Between the door rim and the dished end of a steriliser's pressure vessel runs a round barrel, which holds saturated steam at 138 °C and 2.4 bar, must bear three times that pressure, and is also pumped down to vacuum. Measured from its front end, which sits in a recess 254.6 mm wide and 2.5 mm deep in the rim, the dished end of 250 mm inside diameter joins at 380 mm, a clamped heating band covers 28 to 328 mm, and a cradle of 127 mm radius carries it at 358 mm. A rack with loaded trays, 85 N in all, rests inside, all pipe ports are in the dished end, both joints must be steam-tight, and 1,500 vessels are built a year.

Pressure from either side is carried best by a plain round wall. This one has a 250 mm bore, to run flush into the dished end, and is 2 mm thick.

- **Steam:** 0.24 × 250 / (2 × 2) = 15 MPa round the girth, and 45 MPa at three times the pressure. The stiff rim adds bending near the front, which a pressure test must cover.
- **Vacuum:** the wall would buckle at about 2.6 × 193,000 × (2/254)^2.5 / (380/254) = 1.8 MPa. Room air presses with 0.1 MPa.

Stainless 304 stands wet steam and welds well to rim and end. The barrel is laser cut from sheet, rolled and seam welded, then passivated once the vessel is welded.

At 254 mm outside it has 0.6 mm of play in the rim's recess, because a rolled tube is never quite round. It has no openings, so the heating band lies against an unbroken wall.

CAD program (CadQuery, mm):

```python
"""Shell."""

import cadquery as cq

BORE = 250
WALL = 2
SHELL_L = 380

result = (
    cq.Workplane("XY")
    .circle(BORE / 2 + WALL)
    .circle(BORE / 2)
    .extrude(SHELL_L)
)
```
